We need a stand that carries one side of a table-top car-front model; 100 a year, two per model, ideally one part for both sides. Datum: table, front face of the windscreen frame, the stand's middle plane.

- Bonnet: flat sheet, glued to the stand, underside 58.5 mm up at the screen, falling 8° forward, front edge 119 mm ahead.
- Screen frame: 2 mm thick, lower edge 58.5 mm up.
- Rear plate: 3 mm thick, against the plane 2 mm behind the datum, lower edge 22 mm up, 3.4 mm holes at heights 29 and 50 mm for 2.9 × 9.5 tapping screws.
- Cell holder: 59 mm deep, centred 62 mm behind, underside at most 12 mm up. One 3.4 mm hole through its 1.5 mm floor, 6.1 mm inboard, same screw. With cells the holder weighs 209 g.

A 5 N press on the bonnet's front edge must not tip the model. Width up to 32 mm. Keep it light; water may drip on it.

Tipping sets the length. With only the cells' 2.05 N at 62 mm behind, the foot must reach 67 mm ahead to hold 5 N at 119 mm. I take the toe to 77 mm.

A solid block would be heavy, so the stand is an open ring in PETG, 28 mm wide with 2 mm walls, 1.8 mm in the sloping gusset behind the post. It is printed on its side, which needs no support and runs the layers round the ring. The press bends the front corner with 5 × 43 = 215 N mm, about 12 MPa in a 28 × 2 mm wall.

The post is 10 mm thick, so the rear plate's screws can reach 6.5 mm into 8.5 mm pilots. A ledge at 22 mm carries the plate's lower edge.

The heel has three pads 9 mm up, the middle one a 7 mm boss for the holder's screw. Ridges 1.6 mm high guide the holder with 0.5 mm play at each end. Holes 6.1 mm to both sides of the middle make one part serve left and right.

The part in OpenSCAD (millimetres):

```openscad
// Support. An open stand: the hood lies on its top bar, the bracket is screwed to its post and the cell holder to its heel.

$fn = 96;
eps = 0.01;

HOOD_SLOPE = 8;
HOOD_Z = 60;
HOOD_T = 1.5;
HOOD_GAP = 0.25;  // glue line to the frame
FRAME_Z = 58.5;
SHEET_T = 2;  // screen frame
PLAY = 0.5;  // between cut or printed pieces, each of which strays by 0.2
SUPPORT_X = 52;
SUPPORT_W = 28;
TOE_Y = -77;
WALL = 2;
POST_T = 10;
GUSSET_Y = 30;
SUPPORT_R = 1;
PILOT_L = 8.5;
PAD_H = 9;  // on the heels, behind the screen: three pads that carry the cell holder
PAD_W = 5;
PAD_BOSS_W = 7;
RIDGE_H = 1.6;
RIDGE_ANGLE = 65;
BRACKET_T = 3;
BRACKET_Z = 22;
BRACKET_SCREW_ZS = [29, 50];
LARGE_PILOT = 2.3;
LARGE_CLEAR = 3.4;
HOLDER_W = 59;
HOLDER_Y = 62;
CELL_PITCH = 15.3;
HOLDER_HOLE_X = 3 * CELL_PITCH;

function hood_top(y) = HOOD_Z + (y + HOOD_GAP) * tan(HOOD_SLOPE);
function hood_underside(y) = hood_top(y) - HOOD_T / cos(HOOD_SLOPE);

back = SHEET_T;
ledge = SHEET_T + BRACKET_T + PLAY;
front = TOE_Y + WALL;
post = SHEET_T - POST_T;
bed_w = HOLDER_W + 2 * (PLAY + WALL);
pocket_l = (bed_w - PAD_BOSS_W) / 2 - PAD_W;
heel = HOLDER_Y + bed_w / 2;

// slope of the top bar and centre height of the round at its toe
bar_slope = atan((FRAME_Z - hood_underside(TOE_Y)) / -TOE_Y);
toe_round_z = hood_underside(TOE_Y) + SUPPORT_R * (tan(bar_slope) - 1 / cos(bar_slope));

function arc(centre, r, from, to, steps = $fn / 4) =
    [for (i = [0:steps]) let (a = from + (to - from) * i / steps) centre + r * [cos(a), sin(a)]];

module rounded(r) {
    offset(r = r) offset(delta = -r) children();
}

module outline() {
    polygon(concat(
        arc([TOE_Y + SUPPORT_R, SUPPORT_R], SUPPORT_R, 180, 270),
        arc([heel - SUPPORT_R, SUPPORT_R], SUPPORT_R, 270, 360),
        [
            [heel, PAD_H], [GUSSET_Y, PAD_H], [ledge, BRACKET_Z],
            [back, BRACKET_Z], [back, FRAME_Z], [0, FRAME_Z]
        ],
        arc([TOE_Y + SUPPORT_R, toe_round_z], SUPPORT_R, 90 + bar_slope, 180)
    ));
}

module openings() {
    rounded(SUPPORT_R)
        polygon([
            [front, WALL], [post, WALL],
            [post, hood_underside(post) - WALL], [front, hood_underside(front) - WALL]
        ]);
    rounded(SUPPORT_R)
        polygon([
            [post + WALL, WALL], [GUSSET_Y, WALL], [GUSSET_Y, PAD_H - WALL],
            [ledge, BRACKET_Z - WALL], [post + WALL, BRACKET_Z - WALL]
        ]);
}

module ridge() {
    top_w = WALL - 2 * RIDGE_H / tan(RIDGE_ANGLE);
    polygon([
        [-WALL / 2, -eps], [WALL / 2, -eps], [WALL / 2, 0],
        [top_w / 2, RIDGE_H], [-top_w / 2, RIDGE_H], [-WALL / 2, 0]
    ]);
}

module side() {
    difference() {
        outline();
        openings();
        // pockets that leave two pads and the boss for the holder's screw
        for (end = [-1, 1])
            translate([HOLDER_Y + end * (pocket_l + PAD_BOSS_W) / 2 - pocket_l / 2, WALL])
                rounded(SUPPORT_R) square([pocket_l, PAD_H]);
    }
    // ridges that lead the holder onto its pads
    for (end = [-1, 1])
        translate([HOLDER_Y + end * (bed_w - WALL) / 2, PAD_H]) ridge();
}

// countersunk pilot hole, down from the origin
module screw_hole(depth) {
    translate([0, 0, -depth]) cylinder(h = depth + eps, d = LARGE_PILOT);
    translate([0, 0, -LARGE_CLEAR / 2])
        cylinder(h = LARGE_CLEAR / 2 + eps, r1 = 0, r2 = LARGE_CLEAR / 2 + eps);
}

difference() {
    rotate([90, 0, 90]) linear_extrude(height = SUPPORT_W, center = true) side();
    for (z = BRACKET_SCREW_ZS)
        translate([0, back, z]) rotate([-90, 0, 0]) screw_hole(PILOT_L);
    for (hand = [-1, 1])  // one for each hand
        translate([hand * (SUPPORT_X - HOLDER_HOLE_X), HOLDER_Y, PAD_H]) screw_hole(PAD_H + eps);
}
```
